We need the rear cap of a frameless motor in a robot's leg joint. Distances run rearward from the stator's end face.

- The housing's bore is 50 mm and its outside 56 mm; it ends at 9 mm. Three countersunk M2 screws enter radially at 5.8 mm, at 60°, 180° and 300° from the leads.
- The rotor's rear journal runs in a bearing 688 (8 × 16 × 5), which lies from 2 to 7 mm. Its inner ring is pressed on the shaft.
- The stator's wires come off its end and must leave rearward at 17 mm radius, where a socket with a 7 mm neck is bonded in.
- Behind you, an encoder board on two M2 screws, 21 mm apart and square to the leads, reads a magnet on the shaft's tail.

The bearing carries up to 100 N. The rotor must run true within a few hundredths. 24 a year.

Running true comes first, so the spigot and the bearing seat both open to the front and can be turned in one chucking. The spigot is 49.98 mm, 0.02 under the bore. The seat is 16.02 mm. It is 5.8 mm deep and leaves 0.3 mm behind the bearing, so the outer ring can settle before it is bonded.

The wires need space to bend toward their hole, so the spigot stops 3.5 mm behind the stator. Only a slim hub, 18.4 mm across, reaches further forward to hold the bearing.

The spigot is 5.5 mm long, enough for the three radial M2 threads. Behind it a 2 mm lid matches the 56 mm housing. A 14 mm bore lets the encoder see the magnet. The 7 mm wire hole lies midway between two of the radial screws, so it misses both.

6061-T6 turns easily and is strong enough for 100 N. The holes are drilled afterwards.

The part in build123d (millimetres):

```python
"""Motor cap 50. Is pushed straight on over the stator's leads, which pass through it to the socket.

The stator's end face is at z = -29, the rear is toward -z, and the leads are on +x.
"""

import math
from types import SimpleNamespace as Sizes
from build123d import *

X, Y, Z = Vector(1, 0, 0), Vector(0, 1, 0), Vector(0, 0, 1)
PITCH = {2: 0.4, 2.5: 0.45, 3: 0.5, 4: 0.7, 5: 0.8, 6: 1}
SUNK = Sizes(d=2, length=6, head=4.5, sink=5)  # ISO 10642, and its countersink
BEARINGS = {685: (5, 11, 5), 686: (6, 13, 5), 688: (8, 16, 5), 6804: (20, 32, 7), 6809: (45, 58, 7)}  # ISO 15: bore, outside, width
LEAD_IN = 0.5
GLUE_GAP = 0.04
END_PLAY = 0.3
CENTRED = 0.02  # the play of the spigot in the housing, and of a small bearing in its seat
SEATS = {n: (outside + (CENTRED if bore < 10 else GLUE_GAP), width) for n, (bore, outside, width) in BEARINGS.items()}  # outer rings are bonded in
MOTORS = {  # kt: N m an ampere
    50: Sizes(od=50, length=23, rotor=30, hub=22, bearing=688, tip=18, can=56, leads=17, way=7, kt=0.043, torque=(0.54, 1.75), grams=(100, 35)),
    38: Sizes(od=38, length=22, rotor=22, hub=14, bearing=686, tip=14, can=43, leads=13, way=5.5, kt=0.1, torque=(0.23, 0.76), grams=(68, 21)),
    25: Sizes(od=25, length=15, rotor=14, hub=9, bearing=685, tip=11, can=30, leads=9.2, way=4.5, kt=0.1, torque=(0.063, 0.21), grams=(19, 6)),
}
HOUSING = Sizes(flange=4, spigot=2, stator_z=-6, cap=9, lid=2, flat=0.5, flat_z=3)
CAP = Sizes(hub=1.5, hub_wall=1.2, room=3.5, screw_z=5.8, angles=(60, 180, 300), thread=4.4)  # from the stator's end; its leads lie in the room
ENCODER = Sizes(gap=0.5, length=26, width=15, holes=21, d=11, h=6, magnet=3, magnet_h=2)
SUB = Mode.SUBTRACT
HIGH = (Align.CENTER, Align.CENTER, Align.MAX)


def face(origin, normal, x_dir=None):
    """A work plane whose normal points out of the material."""
    return Plane(origin, x_dir or (Y if abs(normal.X) > 0.9 else X), normal)


def turned(r, angle):
    return r * math.cos(math.radians(angle)), r * math.sin(math.radians(angle))


def holes(plane, spots, d, depth):
    with Locations(*[plane.location * Pos(*s) for s in spots]):
        Cylinder(d / 2, depth, align=HIGH, mode=SUB)


def tapped(plane, spots, d, depth):
    """Blind threads, with three pitches of core hole under them."""
    holes(plane, spots, d, depth)
    holes(plane, spots, round(d - PITCH[d], 2), depth + 3 * PITCH[d])


def lathe(profile, mode=Mode.ADD, plane=Plane.XY):
    """Revolves (radius, height) points about the plane's normal."""
    outline = Face(Wire.make_polygon([plane.from_local_coords((r, 0, z)) for r, z in profile]))
    revolve(outline, Axis(plane.origin, plane.z_dir), mode=mode)


def stator_end(m):
    return HOUSING.stator_z - m.length


def cap_screws(m, r):
    """Planes at a radius, facing outward, on the three screws that hold a motor's cap."""
    return [face((*turned(r, angle), stator_end(m) - CAP.screw_z), Vector(turned(1, angle)), Z) for angle in CAP.angles]


def cap_profile(motor):
    """Outside and inside from the front."""
    m = MOTORS[motor]
    outside, width = SEATS[m.bearing]
    z, spigot, c = stator_end(m), (m.od - CENTRED) / 2, LEAD_IN
    hub, lip, floor = BEARINGS[m.bearing][1] / 2 + CAP.hub_wall, BEARINGS[m.bearing][1] / 2 - 1, z - 2 - width - END_PLAY
    outer = [(hub, z - CAP.hub), (hub, z - CAP.room), (spigot - c, z - CAP.room), (spigot, z - CAP.room - c), (spigot, z - HOUSING.cap), (m.can / 2, z - HOUSING.cap), (m.can / 2, cap_back(m))]
    inside = [(outside / 2 + c, z - CAP.hub), (outside / 2, z - CAP.hub - c), (outside / 2, floor), (lip, floor), (lip, cap_back(m))]
    return outer, inside


def cap_back(m):
    return stator_end(m) - HOUSING.cap - HOUSING.lid


ENCODER_SCREWS = [(0, side * ENCODER.holes / 2) for side in (-1, 1)]
motor = 50

m = MOTORS[motor]
outer, inside = cap_profile(motor)
back = face((0, 0, cap_back(m)), -Z)
with BuildPart() as cap:
    lathe(outer + inside[::-1])
    tapped(back, ENCODER_SCREWS, 2, 5)
    holes(back, [(m.leads, 0)], m.way, HOUSING.cap + HOUSING.lid)
    for plane in cap_screws(m, m.od / 2):
        tapped(plane, [(0, 0)], SUNK.d, CAP.thread)

result = cap.part
```
